An indoor robot watches for stair edges with four range sensors under a flat deck, 232.5 mm above the floor, and each needs a bracket (6,000 a year). The sensor is an M18 barrel 35 mm long, with a 24 mm front flange and a nut 24 mm across flats; the centre of its seat must lie 30 mm below the deck, and it must look 20 degrees down to meet the floor about 555 mm ahead. Two M4 threads in the deck lie 23 mm ahead of that centre and 8 mm to either side, with screws driven from below. From 31.5 mm below the deck downwards, the bracket passes through a cover opening 36 mm wide, which runs from 34 mm ahead of the centre to 27 mm behind it. Seen from above, the sensor, its bracket and the two threads are turned together 8 degrees outward from the opening's length.

The angle matters more than the strength, since the sensor weighs only 18 g. One degree more dip brings the spot on the floor nearly 30 mm closer, so the bracket has a single bend that sets the whole angle.

It is 2 mm 5052 aluminium, laser cut and bent once, with an inside radius of one thickness. The leg leans 20 degrees and has an 18.5 mm hole for the barrel. A width of 30 mm leaves 5.75 mm of metal beside the hole, covers the nut's corners and still passes the 36 mm opening, with 2.2 mm to spare on one side and 3.2 mm on the other when turned by the 8 degrees. The leg ends 14 mm below the sensor's axis.

The foot points forward, the way the sensor looks. The barrel and nut lie behind the leg, so a driver reaches both 4.5 mm screw holes from below.

CAD program (CadQuery, mm):

```python
"""Cliff bracket. It hangs under the bottom deck, and its leg leans so that the sensor looks down."""

from math import cos, radians, sin, tan
import cadquery as cq

CLEAR = {2: 2.4, 3: 3.4, 4: 4.5, 5: 5.5, 6: 6.6, 10: 10.5, 18: 18.5}
SHEET = 2
CLIFF_DROP = 30
CLIFF_DIP = 20
CLIFF_BRACKET, CLIFF_LIP, CLIFF_FOOT = (30, 30), 14, [(-8, -23), (8, -23)]
SENSOR = 18

dip = radians(CLIFF_DIP)
CLIFF_EYE = cq.Plane(origin=(0, 0, -CLIFF_DROP), xDir=(1, 0, 0), normal=(0, -cos(dip), -sin(dip)))

# The leg's lower end, and the sharp corners of the bend, on the two sides of the sheet
foot_front = CLIFF_EYE.toWorldCoords((0, -CLIFF_LIP, 0))
foot_back = CLIFF_EYE.toWorldCoords((0, -CLIFF_LIP, -SHEET))
knee_inside = (-(CLIFF_DROP - SHEET) * tan(dip), -SHEET)
knee_outside = (SHEET / cos(dip) - CLIFF_DROP * tan(dip), 0)

bracket = (
    cq.Workplane("YZ")
    .polyline([
        (foot_front.y, foot_front.z),
        knee_inside,
        (-CLIFF_BRACKET[1], -SHEET),
        (-CLIFF_BRACKET[1], 0),
        knee_outside,
        (foot_back.y, foot_back.z),
    ])
    .close()
    .extrude(CLIFF_BRACKET[0] / 2, both=True)
    .edges(cq.selectors.NearestToPointSelector((0, *knee_inside)))
    .fillet(SHEET)
    .edges(cq.selectors.NearestToPointSelector((0, *knee_outside)))
    .fillet(2 * SHEET)
)

bracket = bracket.copyWorkplane(cq.Workplane(CLIFF_EYE)).hole(CLEAR[SENSOR])
bracket = bracket.copyWorkplane(cq.Workplane("XY")).pushPoints(CLIFF_FOOT).hole(CLEAR[4])

result = bracket
```
